- Joins a rover's tail to its body tube. The tether pulls on the tail's tip, so this part carries every snatch.
- Datum: tube middle and axis; x along the tube, y backward, z up.
- Tube: 38 mm outside. Two M4 × 12 screws at x = ±12.5 enter it from behind, with heads at y = 23.5. They must be reachable with the tail fitted.
- Tail blade: 15 mm wide in x, 16 mm high, root at y = 24. Vertical M4 bolts at y = 33 and 50, 30 mm long with lock nuts 5 mm high.
- Loads at y = 208.5, z = −78.5: 130 N along x, or 260 N roughly along the tail.
- Neighbour: a hatch begins at x = −18.5.
- Wet grit and scraping rock.
- Two a year.

The sideways pull governs. With a lever of 185 mm to the cheeks' roots it gives 130 × 185 = 24 N·m. I mill the mount from one block of aluminium, then tumble and anodise it.

A saddle 35 mm long seats metal on metal on the tube, so the joint can't settle. If the mount pries about its edge at 17.5 mm, the far screw sees 130 × 189.5 / 30 = 821 N, well within an M4.

Two cheeks hold the blade from above and below, 16.2 mm apart. Each is 15 mm wide and 4 mm thick, so together they bend at 24,050 / 300 = 80 MPa. The tail's twist adds roughly 60 MPa to one of them, still well under the alloy's yield.

The cheeks are no wider than the blade. The M4 heads stand free beside them, 1.5 mm clear, and a key reaches them with the tail on.

The part in build123d (millimetres):

```python
"""Tail mount. A saddle that seats on the tube, with a cheek above and one below the blade. Its two screws stand free beside them."""

from build123d import *

SIDES = (1, -1)  # above, below
M4_CLOSE = 4.1
M4_CLEAR = 4.3
TUBE_D = 38
TUBE_R = TUBE_D / 2
TAIL_SCREW_X = 12.5  # the tail mounting points
TAIL_T = 15
TAIL_W = 16
TAIL_PLAY = 0.2
TAIL_BOLT_YS = (33, 50)
MOUNT_HALF, MOUNT_Y, CHEEK_T, MOUNT_END = 17.5, 23.5, 4, 56
CHEEK_Z = (TAIL_W + TAIL_PLAY) / 2 + CHEEK_T


def slab(*spans):
    """A block between two values on each of X, Y and Z."""
    return Solid.make_box(*[abs(b - a) for a, b in spans], Plane([min(span) for span in spans]))


def facing_back(y):
    """A sketch plane at y whose normal points to the tail; its X is the robot's -X."""
    return Plane((0, y, 0), x_dir=(-1, 0, 0), z_dir=(0, 1, 0))


def saddle(radius, span):
    """A round bar about the tube's axis, between two values of X."""
    return Solid.make_cylinder(radius, span[1] - span[0], Plane.YZ.offset(span[0]))


with BuildPart() as mount:
    add(slab((-MOUNT_HALF, MOUNT_HALF), (TUBE_R / 2, MOUNT_Y), (-CHEEK_Z, CHEEK_Z)))
    add(saddle(TUBE_R, (-MOUNT_HALF, MOUNT_HALF)), mode=Mode.SUBTRACT)
    for side in SIDES:
        add(slab((-TAIL_T / 2, TAIL_T / 2), (MOUNT_Y, MOUNT_END), (side * (CHEEK_Z - CHEEK_T), side * CHEEK_Z)))
    with Locations(facing_back(MOUNT_Y)), Locations((TAIL_SCREW_X, 0), (-TAIL_SCREW_X, 0)):
        Hole(M4_CLEAR / 2)
    with Locations(*[(0, y, 0) for y in TAIL_BOLT_YS]):
        Hole(M4_CLOSE / 2)

result = mount.part
```
